In a robot's wrist, two identical short shafts (50 a year) each link a bevel gear to a spur gear, with up to 18 N m at about 440 rpm in either direction, in grease. From the bevel gear's end, a shaft carries that gear from 0 to 20 mm, a ball bearing 17 x 35 x 10 mm from 27 to 37 mm, a second one from 103 to 113 mm, and the spur gear from 120 to 142 mm; both gears have 17 mm bores and a set screw in the hub that keeps them from sliding along the shaft, and 7 mm spacers stand between gears and bearings. The housing's bore between the bearings is 29 mm, and the bevel gear's teeth push with some 850 N about 28 mm outside the first bearing's middle.

Bearings and gears all have 17 mm bores, so the shaft is 17 mm at both ends and 142 mm long. Between the bearings it is 21 mm thick. The two shoulders, 66 mm apart, set both inner rings without further spacers, and stay well clear of the 29 mm bore.

The overhung bevel gear loads it most: 850 x 28 = 24 N m in bending, or 50 MPa on 17 mm. Torsion adds 18,000 / 965 = 19 MPa. Steel C45 carries that without hardening, even with the keyseats.

Each gear sits on a 5 x 3 x 18 mm low key, sunk 1.9 mm, which weakens so thin a shaft less than a standard key. The torque reverses, so the keys fit tightly.

The shaft is turned from bar, keyseated, and then ground on its seats to 17.01 mm, a light press fit for the bearings' inner rings.

The part in CadQuery (millimetres):

```python
"""Cross shaft. z counts from the apex of the bevel gears' cones; the shaft's end at the bevel gear lies at z = 17."""

import cadquery as cq

LEAD = 0.5  # lead-in chamfers
SHAFT_FIT = 0.01
LOW_KEYS = {17: (5, 3, 18, 1.9)}  # DIN 6885-3, low keys by shaft diameter: width, height, length, sunk
BEARINGS = {"6003": (17, 35, 10)}
GEAR_SPACER = (17.1, 22, 7)
SMALL_BEVEL_FRONT = 17  # from the cones' apex
CARTRIDGE = (44, 130)
TRANSFER_Y = CARTRIDGE[1] + GEAR_SPACER[2]
CARTRIDGE_BEARINGS = (CARTRIDGE[0], CARTRIDGE[1] - BEARINGS["6003"][2])

seat_r = (17 + SHAFT_FIT) / 2
collar_r = 21 / 2
start, end = SMALL_BEVEL_FRONT, TRANSFER_Y + 22
collar_start, collar_end = CARTRIDGE[0] + 10, CARTRIDGE_BEARINGS[1]

# Corners (radius, z), with a chamfer on each edge that stands out
profile = [
    (0, start),
    (seat_r - LEAD, start),
    (seat_r, start + LEAD),
    (seat_r, collar_start),
    (collar_r - LEAD, collar_start),
    (collar_r, collar_start + LEAD),
    (collar_r, collar_end - LEAD),
    (collar_r - LEAD, collar_end),
    (seat_r, collar_end),
    (seat_r, end - LEAD),
    (seat_r - LEAD, end),
    (0, end),
]
shaft = cq.Workplane("XZ").polyline(profile).close().revolve(360, (0, 0, 0), (0, 1, 0))

# The floor of the keyseats on the +x side of the shaft
width, height, length, sunk = LOW_KEYS[17]
key_plane = cq.Plane(origin=(17 / 2 - sunk, 0, 0), xDir=(0, 0, 1), normal=(1, 0, 0))
keys = (
    cq.Workplane(key_plane)
    .pushPoints([(SMALL_BEVEL_FRONT + 10, 0), (TRANSFER_Y + 11, 0)])
    .slot2D(length, width)
    .extrude(height)
)

result = shaft.cut(keys)
```
